Between a packing nut and a soft PTFE stem seal, one piece has to pass on 2 kN squarely. The seal lies in a 10 mm bore, its top 1.3 mm below the mouth, around a 5.95 mm stem that turns and slides. The nut's flat roof has a 6.3 mm hole and must be able to move down at least 1 mm as the seal wears, before it lands on the mouth. Yearly need is 2,000; the valve is baked at 150 °C.

Height settles the wear allowance. At 2.5 mm, this ring sits 1.3 mm deep in the bore and stands 1.2 mm proud, so the nut can follow the seal by that much.

The outside is 9.95 mm, which leaves 0.025 mm a side and lets the bore guide it. The 6.1 mm hole stays 0.075 mm a side clear of the stem, so steel doesn't rub on the sealing surface, yet little PTFE can creep up.

The face toward the seal keeps square edges for the same reason. The 0.2 mm chamfers are on top, where the nut's roof bears on a ring from 6.5 to 9.55 mm diameter: 2,000 / 38.4 = about 52 MPa, which 304 carries easily. It is turned, bored and parted off the bar in one chucking.

The part in FreeCAD (millimetres):

```python
"""Gland."""

import FreeCAD as App
import Part
from FreeCAD import Vector

EDGE = 0.2  # broken edges
PACKING_D = 10
PLAY = 0.05
RING_D = PACKING_D - PLAY  # slides in the seal's bore
GLAND_H, GLAND_BORE = 2.5, 6.1  # clear of the shank, which the packing guides

outside = RING_D
bore = GLAND_BORE
height = GLAND_H

part = Part.makeCylinder(outside / 2, height).cut(Part.makeCylinder(bore / 2, height))
top_rims = [e for e in part.Edges if abs(e.CenterOfMass.z - height) < 0.001]
part = part.makeChamfer(EDGE, top_rims)

result = part
Part.show(result)
```
